Two of these parts hold the pivot of a swinging end stop on a robot's base, so 3,000 are needed a year. The pivot is a 20 mm pin, held fast in both parts, with its axis 21 mm above the top of a 15 mm steel plate. The stop lever between them is 30 mm thick. It tips 35° each way until it lies on the plate, so the plate's top beside it must stay free; the underside can be reached. A flat wing swings with the lever, 34 mm from the pin's axis. At the drive's full torque each part takes about 15 kN upward and 10 kN along the plate, across the pin. The plate closes a box that must stay tight.

With the top side of the plate barred, the cheek goes through a slot in it and stands out 10 mm below, where a fillet weld holds it and closes the slot. It is 12 mm S355 plate, laser-cut, with the pin's hole reamed to 20 mm for a press fit.

A width of 44 mm leaves 12 mm on each side of the hole. The upward pull puts 15,000 / (24 × 12) = 52 MPa on that section. At the plate's surface the sideways force bends the cheek with 10,000 × 21 / 3,870 = 54 MPa, and the pull adds 28 MPa. S355 has a wide reserve there, which a crash will use.

The top is rounded about the pin and reaches 22 mm above its axis, so the wing passes with nearly 12 mm to spare at every angle.

The part in CadQuery (millimetres):

```python
"""Stop cheek. The origin is on the pin's axis, y points up and z runs along the pin; the plate's top is at y = -21."""

import cadquery as cq

BOX_HIGH = 325
PIVOT_Z = 361
PIVOT_D = 20
CHEEK_T = 12
CHEEK_HALF = 22

low, r = BOX_HIGH - 10 - PIVOT_Z, CHEEK_HALF

result = (
    cq.Workplane("XY")
    .center(0, (low + r) / 2)
    .rect(2 * r, r - low)
    .extrude(CHEEK_T)
    .edges("|Z and >Y")
    .fillet(r - 1)
    .faces(">Z")
    .workplane(origin=(0, 0, 0))
    .hole(PIVOT_D)
)
```
